An insulated delivery box needs a top that sheds rain and opens with one pull. The datum is the middle of the box's top. The box is 318 mm fore and aft and 400 mm wide, and its front and rear top edges are rounded to 12 mm. The top swings up about the front edge, next to the wearer's back, and closes at the rear on a fastening tape 20 mm wide, 300 mm long and 1.5 mm thick. A stiff insulating board lies under it, and side skirts that hang outside the box's walls are sewn to its edges. The load is only hand pull and weather. One for each of 100 boxes is needed a year.

One piece of 1 mm fabric can be roof, hinge and closure at once, so no hinge has to be bought. It is laser-cut as a rectangle of about 383 × 402 mm and folded over the front and rear edges on the box's own 12 mm radius.

Each flap then hangs straight for 24 mm. In front that is the seam to the box, and the cloth above it folds along the board's edge as the lid opens. At the rear it covers the 20 mm tape with 2 mm to spare above and below. The rear half of the roof is 1.5 mm longer than the front, so the flap can lie outside the closed tape without pulling the lid askew. The width is the box's 400 mm plus 1 mm a side, which brings the edges out over the walls to meet the skirts.

The model, in FreeCAD:

```python
"""Box lid."""

import math
import FreeCAD as App
import Part
from FreeCAD import Vector

CLOTH_T = 1
TAPE_T = 1.5
BOX_L = 318
BOX_W = 400
LID_T = CLOTH_T
LID_R = 12
LID_FLAP = 24

width = BOX_W + 2 * CLOTH_T
behind = -(BOX_L / 2 - LID_R + TAPE_T)
ahead = BOX_L / 2 - LID_R
bottom = -LID_R - LID_FLAP


def on_bend(x, radius, angle):
    """Point on the bend centred at x, at this angle up from +x."""
    a = math.radians(angle)
    return Vector(x + radius * math.cos(a), -width / 2, -LID_R + radius * math.sin(a))


def side(radius):
    """One side of the band, from the foot of the flap behind to the one ahead."""
    start = Vector(behind - radius, -width / 2, bottom)
    end = Vector(ahead + radius, -width / 2, bottom)
    back = [on_bend(behind, radius, angle) for angle in (180, 135, 90)]
    front = [on_bend(ahead, radius, angle) for angle in (90, 45, 0)]
    return [
        Part.LineSegment(start, back[0]).toShape(),
        Part.Arc(*back).toShape(),
        Part.LineSegment(back[2], front[0]).toShape(),
        Part.Arc(*front).toShape(),
        Part.LineSegment(front[2], end).toShape(),
    ]


def foot(x):
    """End of a flap, across its thickness."""
    low, high = sorted((x, x + math.copysign(LID_T, x)))
    return Part.LineSegment(Vector(low, -width / 2, bottom), Vector(high, -width / 2, bottom)).toShape()


outer = side(LID_R + LID_T)
inner = side(LID_R)
profile = Part.Wire(outer + [foot(ahead + LID_R)] + inner[::-1] + [foot(behind - LID_R)])
result = Part.Face(profile).extrude(Vector(0, width, 0))

Part.show(result)
```
